Design the low-voltage winding for one limb of a 315 kVA dry-type transformer: 231 V and 455 A all day, in 40 °C air without fans. The core gives 11 V a turn. A short circuit draws 11.4 kA for 2 s.

Measure from the limb's centre, y to the rear. The winding goes round an oblong tube 156 mm wide, with ends of 98 mm radius; the front one reaches y = −209.8 mm. At the rear the start bar, 60 × 6 mm, lies on the tube with its outer face at y = 204 mm. A finish bar of the same section leaves at the rear outside.

The high-voltage winding surrounds yours. Its bore is 311 mm wide and reaches 287.3 mm to front and rear; it is 626 mm high. The impedance needs 39 mm between windings, and no less over the finish bar. Upright spacers in any duct stand 62 mm apart, the middle two at y = ±31 mm, each 10 mm wide. With end insulation the coil may be 690 mm high. We need 900 a year.

231 / 11 gives 21 turns. I wind them from aluminium foil, 640 × 0.9 mm, with resin-coated film between turns, and bond the coil in an oven. The load is 455 / 576 = 0.8 A/mm², and 20 A/mm² in a short circuit. Each turn fills the whole height, so the current can spread to match the winding outside it, which keeps the endwise force low.

A 16 mm air duct splits the turns into packs of 7 and 14, which are 7.5 and 15 mm thick. The foil crosses the duct on a straight side within 30 mm, between the two middle spacers. The outside is 233 mm wide, which leaves the 39 mm.

The ends follow the tube's curve, which keeps the foil tight there.

At the rear the inner pack has a flat at y = 204 mm for the start bar, and is flat outside too, at 211.5 mm: seven turns fill 7.5 mm, and a round outside would need 13.3 mm there. The outer pack has a flat at 235.3 mm, so the finish bar ends at 241.3 mm, inside the 248.3 mm of a full round end. Between the packs that leaves 235.3 − 15 − 211.5 = 8.8 mm of duct. I ask the spacers' designer to make the one in the middle there 8.8 mm thick; one of 3 mm, which would suit a round inner pack, would stand 5.8 mm short of the outer pack.

The model, in OpenSCAD:

```openscad
// LV winding.

$fn = 360;

CLAMP_Y = 170;
BAND_T = 1;
OBLONG_X = 58;
OBLONG_Y = 164;
OBLONG_R = 78;
ARC_Y = OBLONG_Y - sqrt(pow(OBLONG_R, 2) - pow(OBLONG_X, 2));
APEX_Y = ARC_Y + OBLONG_R;
FOIL_H = 640;
LV_IN = 18;
INNER_TUBE_T = 2;
INNER_PACK = 7.5;
LV_DUCT = 16;
OUTER_PACK = 15;
FOIL_IN = LV_IN + INNER_TUBE_T;
DUCT_IN = FOIL_IN + INNER_PACK;
DUCT_OUT = DUCT_IN + LV_DUCT;
FOIL_OUT = DUCT_OUT + OUTER_PACK;
RAMP_L = 30;
RAMP_T = 4;
END_GAP = 25; // from the limb's band to the tube, at the rear
END_GAP_Y = CLAMP_Y + BAND_T + END_GAP / 2;
BAR_T = 6;
START_SEAT_Y = END_GAP_Y + END_GAP / 2 + INNER_TUBE_T + BAR_T; // the flat where the foil's start is welded on
FINISH_STEP = 3; // the outer pack runs flat so far outside a full round end of the inner pack, so that the finish bar lies inside the foil's outline; from the inner pack's flat it is 8.8
FINISH_SEAT_Y = APEX_Y + DUCT_IN + FINISH_STEP + OUTER_PACK;
eps = 1;

// The plan of the coil layer at that distance from the oblong.
module oblong(distance) {
    offset(r = distance)
        intersection() {
            square([2 * OBLONG_X, 2 * (APEX_Y + eps)], center = true);
            hull()
                for (s = [-1, 1])
                    translate([0, s * ARC_Y]) circle(r = OBLONG_R);
        }
}

// A coil layer's plan, cut straight across at y for a lead bar.
module flattened(distance, y) {
    difference() {
        oblong(distance);
        translate([-OBLONG_X - distance - eps, y])
            square([2 * (OBLONG_X + distance + eps), APEX_Y + distance]);
    }
}

// Two packs, the ramp on which the foil crosses the duct, and the flats for the two bars.
module lv_plan() {
    difference() {
        flattened(FOIL_OUT, FINISH_SEAT_Y);
        flattened(DUCT_OUT, FINISH_SEAT_Y - OUTER_PACK);
    }
    difference() {
        flattened(DUCT_IN, START_SEAT_Y + INNER_PACK); // the turns lie flat over the start bar
        flattened(FOIL_IN, START_SEAT_Y);
    }
    x0 = OBLONG_X + DUCT_IN;
    x1 = OBLONG_X + DUCT_OUT;
    polygon([
        [x0 - RAMP_T, -RAMP_L / 2],
        [x0, -RAMP_L / 2],
        [x1 + RAMP_T, RAMP_L / 2],
        [x1, RAMP_L / 2]
    ]);
}

linear_extrude(height = FOIL_H, center = true) lv_plan();
```
